The operator of a machine tool pulls a pump lever by this handle, once or twice a shift, often with oily hands. Datum: the tip of the lever rod, measured back along its axis.
- Rod: steel, 9.5 mm, with an M10 x 1.5 thread from the tip to 24 mm back.
- The pull is mainly across the rod, 150 N at most, centred within a few millimetres of the tip.
- The handle must cover the thread and the rod's tip, and must not work loose.
- No sharp edges.
- Mineral oil, coolant, 5 to 40 °C.
- 10,000 a year.

Bakelite is hard, ignores oil and coolant, and holds a moulded thread, so no metal insert is needed. It is compression moulded round a threaded pin that is then unscrewed.

The grip is 48 mm long and reaches 25 mm back over the rod, which puts its middle 1 mm from the tip, where the pull is centred. The rod thus supports the half nearest the lever.

The M10 thread ends at a seat 25 mm deep. Tightening the grip against the rod's tip locks it. A recess at the mouth, 11.6 mm wide and 3 mm deep, covers the end of the rod's thread. Beyond the seat a 6 mm hole runs on to 41 mm, which thins the heavy end so that it cures more evenly.

The outside widens from 15 mm at the mouth to 22.5 mm at the end. That gives draft for the mould and keeps the hand from sliding off. There is a small step half way. The end is rounded to 1.5 mm.

The model, in build123d:

```python
"""Grip. Z = 0 is its mouth and Z runs toward its free end; the rod's tip, the brief's datum, is at Z = 25."""

from build123d import *

ROD_THREAD_D = 10
GRIP_L, GRIP_STEP_AT, GRIP_END_D, GRIP_STEP_D, GRIP_NECK_D, GRIP_MOUTH_D = 48, 24, 22.5, 21.5, 20, 15
GRIP_END_R, GRIP_RECESS_D, GRIP_RECESS_L = 1.5, 11.6, 3
GRIP_SEAT, GRIP_HOLE_D, GRIP_HOLE_L = 25, 6, 41  # the grip is tightened onto the rod's end


def profile(corners, plane=Plane.XZ):
    """A face through corners (u, v) or (u, v, corner radius)."""
    with BuildSketch() as sketch:
        with BuildLine():
            Polyline([c[:2] for c in corners], close=True)
        make_face()
        for c in corners:
            if len(c) == 3 and c[2]:
                fillet(sketch.vertices().sort_by_distance(c[:2])[0], c[2])
    face = sketch.face()
    return plane.from_local_coords(face if face.normal_at().Z > 0 else -face)


hole = ROD_THREAD_D / 2
with BuildPart() as grip:
    revolve(profile([(GRIP_RECESS_D / 2, 0), (GRIP_MOUTH_D / 2, 0, 0.8), (GRIP_NECK_D / 2, GRIP_STEP_AT), (GRIP_STEP_D / 2, GRIP_STEP_AT, 0.4),
                     (GRIP_END_D / 2, GRIP_L, GRIP_END_R), (0, GRIP_L), (0, GRIP_HOLE_L), (GRIP_HOLE_D / 2 - 0.3, GRIP_HOLE_L, 1), (GRIP_HOLE_D / 2, GRIP_SEAT),
                     (hole, GRIP_SEAT), (hole, GRIP_RECESS_L), (GRIP_RECESS_D / 2 - 0.2, GRIP_RECESS_L)]), Axis.Z)

result = grip.part
```
